Tube of a double-acting air cylinder with a 228.6 mm stroke. Datum: its front end; the rear end is the same, mirrored.
- Each end takes a head with an M42 x 1 spigot 9 mm long, its shoulder tight against the tube's end. A 39 x 1.5 O-ring lies on the spigot's 40 mm root, in the first 2.5 mm.
- The piston is 20 mm long, with 40 mm U-cup seals, and stops 4 mm short of each spigot.
- The front part slides into a 45 mm bore.
- Air at 3 to 7 bar, with peaks of 17 bar when the piston is braked.
- The seals go in through the threaded ends and must not be cut.
- Indoors, with part of the tube exposed. 500 a year.

The length follows from the stack: 9 + 4 + 228.6 + 20 + 4 + 9 = 274.6 mm. Drawn 304 tube, 44 mm outside with a 2 mm wall, clears the 45 mm bore by 0.5 mm a side and needs only passivating.

The threads are cut inside, so the heads need not reach round the tube. The thinnest pressurised wall is then 0.8 mm, round the O-ring's 42.4 mm seat. At 17 bar it bears 1.7 x 42.4 / (2 x 0.8) = 45 MPa, low for 304.

Each mouth opens to 43.2 mm, just over the O-ring's 43 mm on its spigot, and leads it in. Behind the thread a 1.5 mm cone closes from 41 to 40 mm to fold the U-cup lips inward; a sleeve must still cover the thread during assembly. The tube is sawn, faced and threaded, then honed from both ends.

CAD program (CadQuery, mm):

```python
"""Barrel."""

import cadquery as cq

INCH = 25.4
M42_FINE_D, M42_FINE_DRILL = 42, 41
STROKE = 9 * INCH
BORE = 40
BARREL_D = 44
FRONT_WALL = 12
GLAND_DEPTH = 1.2
SPIGOT, SPIGOT_RELIEF, SPIGOT_ROOT = 9, 2.5, 40
SPIGOT_SEAT_D = SPIGOT_ROOT + 2 * GLAND_DEPTH
BARREL_THREAD_L, BARREL_RUN_OUT, BARREL_LEAD = SPIGOT, 1, 1.5
MOUTH_D, MOUTH_L = 43.2, 0.7  # a lead-in of 30 degrees, wider than the O-ring on its spigot
BUMPER_PROUD = 4
WAIST_L = 5
COLLAR_L = 5
PISTON_L = 20
COLLAR_Y = FRONT_WALL + WAIST_L
BARREL_Y = COLLAR_Y + COLLAR_L
HEAD_END = BARREL_Y + SPIGOT
PISTON_Y = HEAD_END + BUMPER_PROUD + STROKE
CAP_Y = PISTON_Y + PISTON_L + BUMPER_PROUD
BARREL_L = CAP_Y + SPIGOT - BARREL_Y


def half_section(points):
    """The sketch of a round piece, from (diameter, z) corners."""
    return cq.Workplane("XZ").polyline([(d / 2, z) for d, z in points]).close()


BARREL_MOUTH = [(MOUTH_D, 0), (SPIGOT_SEAT_D, MOUTH_L), (SPIGOT_SEAT_D, SPIGOT_RELIEF)]
BARREL_CONE = [(M42_FINE_DRILL, BARREL_THREAD_L + BARREL_RUN_OUT), (BORE, BARREL_THREAD_L + BARREL_RUN_OUT + BARREL_LEAD)]

thread = [(M42_FINE_D, SPIGOT_RELIEF), (M42_FINE_D, BARREL_THREAD_L), (M42_FINE_DRILL, BARREL_THREAD_L)]
end = [(BARREL_D, 0), *BARREL_MOUTH, *thread, *BARREL_CONE]
barrel = half_section(end + [(d, BARREL_L - z) for d, z in end[::-1]]).revolve(360, (0, 0), (0, 1))

result = barrel
```
